On each side of a transfer switch, something has to hold the insulating front guard to the steel frame plate, which ends 176 mm in front of the shaft's axis. Two M8 tie rods come out of the plate 160 mm in front of the axis, 96 mm above and below it, and their nuts can clamp up to 5 mm more; the guard's back lies 200 mm in front of the axis, and its M4 screws stand 80 mm above and below it, 13 mm outside the plate's outer face. A technician may lean on the guard with 200 N, half of it on each side, and on one side a socket 25 mm across must pass from the front to nuts that lie 112 mm above and below the axis, 22 mm outside the plate; we build 600 sides a year.

The guard lies 24 mm in front of the frame plate and square to it, so the bracket is an angle. It is laser-cut from 2.5 mm galvanised sheet and folded once, which needs no tool of its own and no paint.

The long leg lies on the frame plate under the nuts that are there anyway, so it takes no extra fasteners. A lean on the guard bends the fold with only 100 x 13 / (184 x 2.5² / 6) = 7 MPa.

The short leg is 20 mm wide and has two 5.4 mm holes for pressed-in M4 nuts, so the guard can be screwed on from the front. It stops 92 mm above and below the axis, while the leg behind it runs on to 108 mm to reach round the tie rods. That leaves the socket its way. The shape is symmetrical, so one piece turned over serves both sides.

The model, in FreeCAD:

```python
"""Guard bracket. It lies on a frame plate at z = 0, under the nuts of the front tie rods."""

from math import cos, radians, sin

import FreeCAD as App
import Part
from FreeCAD import Vector

CLEAR = {3: 3.4, 4: 4.5, 5: 5.5, 6: 6.6, 8: 9, 10: 11, 12: 13.5}
CLINCH_HOLE = {4: 5.4, 5: 6.4}
SHEET_T = 2.5
FRONT_RODS = [(160, s * 96) for s in (1, -1)]
TIE_D = 8
GUARD_X, GUARD_FLANGE, GUARD_SCREW_OUT, GUARD_SCREWS, GUARD_RIM = 200, 20, 13, 160, 12


def polar(r, angle):
    return r * cos(radians(angle)), r * sin(radians(angle))


x, y = FRONT_RODS[0]
start, end = x - GUARD_RIM, y + GUARD_RIM
inside, outside = SHEET_T, 2 * SHEET_T  # bend radii
bend_x, bend_z = GUARD_X - outside, outside


def on_bend(r, angle):
    """The point of the bend at radius r, in the section's plane."""
    dx, dz = polar(r, angle)
    return Vector(bend_x + dx, -end, bend_z + dz)


# The section of the sheet, folded to the inside radius SHEET_T
outer = [on_bend(outside, a) for a in (-90, -45, 0)]
inner = [on_bend(inside, a) for a in (0, -45, -90)]
flange = Part.makePolygon([
    outer[-1],
    Vector(GUARD_X, -end, GUARD_FLANGE),
    Vector(GUARD_X - SHEET_T, -end, GUARD_FLANGE),
    inner[0],
])
foot = Part.makePolygon([
    inner[-1],
    Vector(start, -end, SHEET_T),
    Vector(start, -end, 0),
    outer[0],
])
section = Part.Wire([
    Part.Arc(*outer).toShape(),
    *flange.Edges,
    Part.Arc(*inner).toShape(),
    *foot.Edges,
])
bracket = Part.Face(section).extrude(Vector(0, 2 * end, 0))

cuts = []
for s in (1, -1):  # room for a socket on its way to the nuts 112 above and below the axis
    middle = s * (GUARD_SCREWS / 2 + 2 * GUARD_RIM)
    corner = Vector(GUARD_X - 3 * SHEET_T, middle - GUARD_RIM, -GUARD_FLANGE)
    cuts.append(Part.makeBox(6 * SHEET_T, 2 * GUARD_RIM, 3 * GUARD_FLANGE, corner))
for x, y in FRONT_RODS:
    cuts.append(Part.makeCylinder(CLEAR[TIE_D] / 2, 3 * SHEET_T, Vector(x, y, -SHEET_T)))
for s in (1, -1):
    base = Vector(GUARD_X - 2 * SHEET_T, s * GUARD_SCREWS / 2, GUARD_SCREW_OUT)
    cuts.append(Part.makeCylinder(CLINCH_HOLE[4] / 2, 3 * SHEET_T, base, Vector(1, 0, 0)))

result = bracket.cut(cuts).removeSplitter()
Part.show(result)
```
